Design the open-topped case of a drone's slide-in battery, 3,000 a year, for dry use and handling by finger and thumb. From the middle of its front top edge, it holds a cell block 43 wide, 135 long and 33.2 mm high with its tape, starting 8 mm back and needing 3 mm above it to swell; a 20 x 8 mm plug, centred 4.4 mm down in the front, whose two flanges stand 2.15 mm apart; and behind the cells a latch 18 mm wide, 2.6 mm thick at the top edge and 2.2 mm at its foot, which is rounded 0.8 mm in front, with its locking face 148 mm back, a spring 4.2 mm across and 3.4 mm inside at 152 mm, and a thumb tab 10 mm wide and 2.4 mm thick that leaves at the rear, level with the top edge, and moves down 1.9 mm. The aircraft's bay is 47.8 mm wide and ends 153 mm back, with runners 37.45 mm below the datum, and a 1.2 mm lid closes the top, located by ribs, ahead of the cells and behind them, that reach 1.2 mm down inside the sides; the filled pack weighs about 0.55 kg.

The pack is dropped, pushed and pulled, so the case is tough PC-ABS. A deep tray draws straight from the mould, with every fitting going in from above.

It is 47 mm wide and 37.4 mm deep, which leaves 0.4 mm a side in the bay. The sides are 1.4 mm thick and the floor 1.2 mm, to leave room for the cells. The front is 2 mm, because the plug's flanges grip it and pass the push and pull into it. Its notch is open at the top, so the plug drops in and the lid shuts it there.

A 1.9 mm bulkhead separates cells and latch. Two ribs guide the latch, and a peg centres its spring.

Smooth sides would give no hold, so two cheeks run 12 mm past the rear wall and end in 4 mm lips for finger and thumb. Their roots are rounded, as is the floor.

CAD program (build123d, mm):

```python
"""Battery case. The brief's datum, the middle of the front top edge, lies at (0, -44, -6.6); y runs to the rear and z up."""

import math
from build123d import *

DRAFT, SHUT_OFF = 0.7, 4  # on walls, and where the mould's halves shut on each other
ROOT_R = 0.8  # in inside corners
RIB = 1.4
PACK_HALF, PACK_FRONT, PACK_REAR, PACK_TOP, PACK_LOW, PACK_WALL, PACK_SIDE, PLUG_WALL = 23.5, -44, 114, -6.6, -44, 1.2, 1.4, 2
GRIP_END, GRIP_LIP, GRIP_LOW = 126, 4, -36
PLUG_Z = -11
LATCH_FACE = 104
LATCH_SPRING_Y = 108


def oblong(x0, x1, y0, y1, radius=0):
    """The corners of a rectangle."""
    return [(x0, y0, radius), (x1, y0, radius), (x1, y1, radius), (x0, y1, radius)]


def outline(corners, inset=0):
    """A closed wire through corners (x, y) or (x, y, radius), moved inward by inset."""
    points = [Vector(c[0], c[1]) for c in corners]
    if sum(a.cross(b).Z for a, b in zip(points, points[1:] + points[:1])) < 0:
        points, corners = points[::-1], corners[::-1]
    turns = []
    for k, point in enumerate(points):
        come, go = (point - points[k - 1]).normalized(), (points[(k + 1) % len(points)] - point).normalized()
        turn = math.atan2(come.cross(go).Z, come.dot(go))
        inward = Vector(-come.Y - go.Y, come.X + go.X).normalized()
        point += inward * inset / math.cos(turn / 2)
        if len(corners[k]) < 3 or not corners[k][2]:
            turns.append([point])
            continue
        way = math.copysign(1, turn)
        radius = max(corners[k][2] - way * inset, 0.2)
        run = radius * math.tan(abs(turn) / 2)
        turns.append([point - come * run, point + inward * way * radius * (1 / math.cos(turn / 2) - 1), point + go * run])
    edges = []
    for here, there in zip(turns, turns[1:] + turns[:1]):
        edges += [Edge.make_three_point_arc(*here)] if len(here) == 3 else []
        edges.append(Edge.make_line(here[-1], there[0]))
    return Wire(edges)


def lofted(sections, plane=Plane.XY, ruled=True):
    """A solid through (height, wire) sections above a plane."""
    return Solid.make_loft([wire.moved(plane.offset(height).location) for height, wire in sections], ruled)


def drafted(corners, start, end, plane=Plane.XY, draft=DRAFT):
    """An extrusion that narrows from start to end."""
    return lofted([(start, outline(corners)), (end, outline(corners, abs(end - start) * math.tan(math.radians(draft))))], plane)


def peg(d, start, end, at=(0, 0), plane=Plane.XY, draft=DRAFT):
    """A boss or a cored hole: d across at start, narrowing toward end."""
    base = Plane(plane.from_local_coords((*at, start)), x_dir=plane.x_dir, z_dir=plane.z_dir * (end - start))
    length = abs(end - start)
    return Solid.make_cone(d / 2, d / 2 - length * math.tan(math.radians(draft)), length, base) if draft else Solid.make_cylinder(d / 2, length, base)


def rib(a, b, start, end, thick=RIB):
    side = (Vector(*b) - Vector(*a)).normalized().cross(Vector(0, 0, thick / 2))
    return drafted([tuple(Vector(*p) + side * s)[:2] for p, s in ((a, 1), (b, 1), (b, -1), (a, -1))], start, end, draft=0.55)


CUT = Mode.SUBTRACT
SIDES = (1, -1)


def battery_notches():
    """For the plug, and for the latch's tab."""
    return [drafted(oblong(-10.7, 10.7, PACK_FRONT - 2, PACK_FRONT + 3), PACK_TOP, PLUG_Z - 4.1, draft=SHUT_OFF),
            drafted(oblong(-5.6, 5.6, PACK_REAR - 3, PACK_REAR + 2), PACK_TOP, PACK_TOP - 4.8, draft=SHUT_OFF)]


def battery_grips():
    """Two cheeks beside the latch's tab, with lips behind which finger and thumb draw the pack."""
    outer = PACK_HALF - 0.3
    inner, lip = outer - 1.9, GRIP_END - 2
    corners = [(inner, PACK_REAR - 3.5), (outer, PACK_REAR - 3.5), (outer, lip, 1.5), (outer + GRIP_LIP, lip), (outer + GRIP_LIP, GRIP_END - 0.6), (outer + GRIP_LIP - 0.6, GRIP_END), (inner, GRIP_END, 2.5)]
    return [drafted([(s * x, y, *r) for x, y, *r in corners], PACK_TOP, GRIP_LOW, draft=0.55) for s in SIDES]


floor, inside = PACK_LOW + PACK_WALL, PACK_HALF - PACK_SIDE
with BuildPart() as case:
    add(drafted(oblong(-PACK_HALF, PACK_HALF, PACK_FRONT, PACK_REAR, 3), PACK_TOP, PACK_LOW))
    chamfer(case.edges().group_by(Axis.Z)[0], 0.6)
    add(battery_grips())
    add(drafted(oblong(-inside, inside, PACK_FRONT + PLUG_WALL, PACK_REAR - PACK_SIDE, 1.6), PACK_TOP, floor), mode=CUT)
    add(rib((-inside - 0.4, LATCH_FACE - 3.5), (inside + 0.4, LATCH_FACE - 3.5), floor, PACK_TOP - 2, 1.9))
    corners = case.edges().filter_by_position(Axis.X, -inside, inside).filter_by_position(Axis.Z, floor - 0.1, PACK_TOP - 3)
    fillet(corners.group_by(Axis.Z)[0] + corners.filter_by_position(Axis.Y, LATCH_FACE - 5, LATCH_FACE).group_by(Axis.Z)[-1], ROOT_R)  # round the floor, and up the bulkhead
    add([rib((s * 7.5, LATCH_FACE + 0.05), (s * 7.5, PACK_REAR - 0.8), floor, PACK_TOP - 16, 1.6) for s in SIDES])
    on_rear_wall = case.edges().filter_by_position(Axis.Y, PACK_REAR - 2, PACK_REAR)
    fillet(on_rear_wall.filter_by(lambda edge: 15 < edge.bounding_box().size.Z < 30), ROOT_R)  # the roots of the grips and of the latch's guides
    add(peg(2.9, floor, floor + 3.5, (0, LATCH_SPRING_Y)))
    add(battery_notches(), mode=CUT)

result = case.part
```
